Design the bracket that ties a ball nut to a machine's carriage; the screw hangs upright and its ram moves past. The datum is the screw's axis, at the seat under the nut's flange. The nut (DIN 69051) has a 50 mm body, 76 mm long below the flange, and six M8 screws on a 65 mm circle at 0, ±45, ±135 and 180° from the square to the carriage. Its flange is 80 mm across, with flats 62 apart facing sideways. The carriage's milled seat is 62 mm behind the axis, runs from 2 to 62 mm below the datum, and takes M10 screws. The bracket must also carry two rubber buffers above and two below, each 30 mm across with an M8 stud 12 mm long, to stop the ram's screw supports. Bars on either side leave 136 mm. The motor can push 11 kN either way. 40 are built each year.

With 11 kN acting 62 mm off the carriage, the bracket must be stiff and its bore square to its back. It is milled from a solid S235 block and blackened; at 40 a year a casting would not pay for its pattern.

The width comes from the buffers. At 47 mm off the axis they clear the flange's flats by 1 mm, and their outer edges set 124 mm, 6 mm short of the bars on each side. The front face is 39 mm from the axis, 2.5 mm beyond the nearest M8 thread.

The block is 64 mm high, with two rows of M10 threads 32 mm apart. The 682 N m of tilt puts 6.8 kN on each screw of the loaded row, about 120 MPa. The threads are 20 mm deep for M10, 18 for the nut and 15 for the buffers.

The model, in OpenSCAD:

```openscad
// Nut block. Holds the ball nut to the carriage; its origin is the middle of the nut's seat.

$fn = 96;
eps = 0.01;

BOTH = [-1, 1];

function corners(a, b, middle = [0, 0]) =
    [for (i = BOTH, j = BOTH) [middle[0] + i * a, middle[1] + j * b]];

PITCH = [[3, 0.5], [4, 0.7], [5, 0.8], [6, 1], [8, 1.25], [10, 1.5], [12, 1.75], [16, 2], [20, 2.5]];  // ISO 261 coarse
SEAT_STOCK = 5;
LEAD_IN = 0.5;
BLOCK_H = 45;
Z_BUFFER = [30, 45, 8];
CARRIAGE_T = 25;
RISER = 80;
RISER_H = RISER - SEAT_STOCK;
NUT_PAD = [120, 60, 15];
Z_SEAT = 210;  // from the ram's axis to the seat of its rails and screw supports
RAM_Y = -CARRIAGE_T - RISER_H - BLOCK_H - Z_SEAT;  // the ram's axis, from the carriage's milled back
SUPPORT_AXIS = 48;
SCREW_Y = Z_SEAT + SUPPORT_AXIS;
NUT_D = 50;
NUT_BOLTS = [for (a = [-45, 0, 45, 135, 180, 225]) [32.5 * sin(a), 32.5 * cos(a)]];
NUT_BLOCK = [124, 39, 64];
NUT_BLOCK_BOLTS = corners(46, 16, [0, -32]);
NUT_BUFFER_X = 47;

NUT_PAD_T = NUT_PAD[2] - SEAT_STOCK;

wide = NUT_BLOCK[0];
front = NUT_BLOCK[1];
high = NUT_BLOCK[2];
back = -CARRIAGE_T - NUT_PAD_T - RAM_Y - SCREW_Y;
corner_r = 6;

// Blind thread down from z = 0, with the tapping drill three pitches deeper.
module tapped(size, depth) {
    pitch = lookup(size, PITCH);
    drill_r = round((size - pitch + 0.01) * 10) / 20;
    drill_depth = depth + 3 * pitch;
    tip = drill_r / tan(59);
    rotate_extrude()
        polygon([
            [0, eps],
            [0, -drill_depth - tip],
            [drill_r, -drill_depth],
            [drill_r, -depth],
            [size / 2, -depth],
            [size / 2, eps]
        ]);
}

// A seat with its lead-in, down from z = 0 and out through the far face.
module bore(d, depth) {
    translate([0, 0, -depth - eps])
        cylinder(d = d, h = depth + 2 * eps);
    translate([0, 0, -LEAD_IN])
        cylinder(r1 = d / 2, r2 = d / 2 + LEAD_IN + eps, h = LEAD_IN + eps);
}

module outline() {
    hull() {
        for (s = BOTH)
            translate([s * (wide / 2 - corner_r), corner_r - front])
                circle(corner_r);
        translate([-wide / 2, 0])
            square([wide, back]);
    }
}

difference() {
    translate([0, 0, -high])
        linear_extrude(high)
            outline();

    bore(NUT_D, high);

    for (p = NUT_BOLTS)
        translate([p[0], p[1], 0])
            tapped(8, 18);

    for (p = NUT_BLOCK_BOLTS)
        translate([p[0], back, p[1]])
            rotate([-90, 0, 0])
                tapped(10, 20);

    for (s = BOTH) {
        translate([s * NUT_BUFFER_X, 0, 0])
            tapped(Z_BUFFER[2], 15);
        translate([s * NUT_BUFFER_X, 0, -high])
            rotate([180, 0, 0])
                tapped(Z_BUFFER[2], 15);
    }
}
```
